An exoskeleton's back plate would otherwise lie straight against the wearer's spine. Design what goes between. Heights are from the plate's lower edge, widths from its middle.
- Plate: 370 high, 240 wide at top and bottom, 3 thick, with large openings.
- Waist belt: starts 78 out on each side, between heights 47 and 85. Its clamps and screw heads stand 6.7 forward of the plate.
- Shoulder straps: fixed above height 348, and by their lower ends 154 out on each side at height 104, with clamps like the belt's.
- Rivet heads, 8.4 across, 112 out on each side, from height 104 upward.
- The legs' torque presses the plate on his back with some 300 N.
- He wears it for an hour at a time and sweats.
- 10 a year.

The pad's first job is to keep the hardware off him. The belt's clamps and screws stand 6.7 forward, and so do those at the shoulder straps' upper ends, just above the pad, so 10 mm of foam leaves 3.3 before they touch. That holds only if the foam is firm. The 300 N come on the upper 150 of the pad, some 300 cm², of which the plate's openings leave about 110 backed: up to 27 kPa. Soft upholstery foam goes down by 40% at some 4 kPa, and he would feel the hardware. So it must be closed-cell polyethylene foam of about 45 kg/m³, which gives by a quarter only at some 50 kPa and soaks up no sweat. Before the pads are cut, a piece of the laminate is pressed with 27 kPa; it must stay thicker than 6.7. The foam is laminated with spacer fabric, which lets air through on the side of the skin.

The outline follows what is fixed to the plate. It begins at height 6 and ends at 330, which is 18 below the shoulder straps' upper ends. At the belt it is about 148 wide, so its edge stays 4 inside the webbing. Above that it widens to 212, still inside the rivet heads, to spread the push over the upper back. The step between the two widths is a straight slope that begins with an arc of radius 30, and the outer corners have radii of 18 and 20, so no point can peel.

There are no holes: it is cut from sheet in one outline and glued to the plate.

CAD program (build123d, mm):

```python
"""Back pad. Foam laminated with spacer fabric.

y is counted from the hip axis: the plate's lower edge lies at y = 110. The face at z = 0 is glued to the plate; the wearer is toward -z.
"""

import math
from build123d import *

FLANGE_Y = 62
FLANGE_T = 6
FRICTION_T = 1.5
ARM_H = 26
ARM_LIP = 3
HEAD_H = ARM_H + 2 * ARM_LIP
ARM_Y = FLANGE_Y + FLANGE_T + FRICTION_T + HEAD_H / 2  # height of the arms that carry the legs, above the hip axis
HORN_ROOT = 6.5
BACK_BAR_H = 36
BACK_LOW, BACK_WAIST, BACK_TOP, BACK_HALF = ARM_Y + BACK_BAR_H / 2 + HORN_ROOT, 240, 480, 120
BELT_START = 78
PAD_FOAM = 10


def polar(r, angle, centre=(0, 0)):
    return centre[0] + r * math.cos(math.radians(angle)), centre[1] + r * math.sin(math.radians(angle))


def runs(circles):
    """The straight runs of a line led round circles (x, y, r): it turns left round r > 0 and right round r < 0."""
    out = []
    for (x0, y0, r0), (x1, y1, r1) in zip(circles, circles[1:]):
        heading = math.degrees(math.atan2(y1 - y0, x1 - x0) - math.asin((r1 - r0) / math.hypot(x1 - x0, y1 - y0)))
        out.append((polar(r0, heading - 90, (x0, y0)), polar(r1, heading - 90, (x1, y1)), heading))
    return out


def turn(r, before, after):
    return (after - before) % 360 if r > 0 else -((before - after) % 360)


def course(circles, closed=False):
    """That line's edges."""
    straights, edges = runs(circles + circles[:1] * closed), []
    for k, (start, end, heading) in enumerate(straights):
        edges.append(Edge.make_line(start, end))
        x, y, r = circles[(k + 1) % len(circles)]
        if r and (closed or k + 1 < len(straights)):
            onward, _, after = straights[(k + 1) % len(straights)]
            edges.append(Edge.make_three_point_arc(end, polar(r, heading - 90 + turn(r, heading, after) / 2, (x, y)), onward))
    return edges


def wrapped(*circles):
    """The face inside a line led anticlockwise round circles."""
    return Face(Wire(course(list(circles), True)))


def mirrored(*half):
    return wrapped(*half, *[(-x, y, r) for x, y, r in half[::-1]])


with BuildPart() as pad:
    extrude(mirrored((BELT_START - 22, BACK_LOW + 24, 18), (BELT_START + 26, BACK_WAIST - 20, -30), (BACK_HALF - 34, BACK_WAIST + 60, 20),
                     (BACK_HALF - 42, BACK_TOP - 60, 20)), -PAD_FOAM)

result = pad.part
```
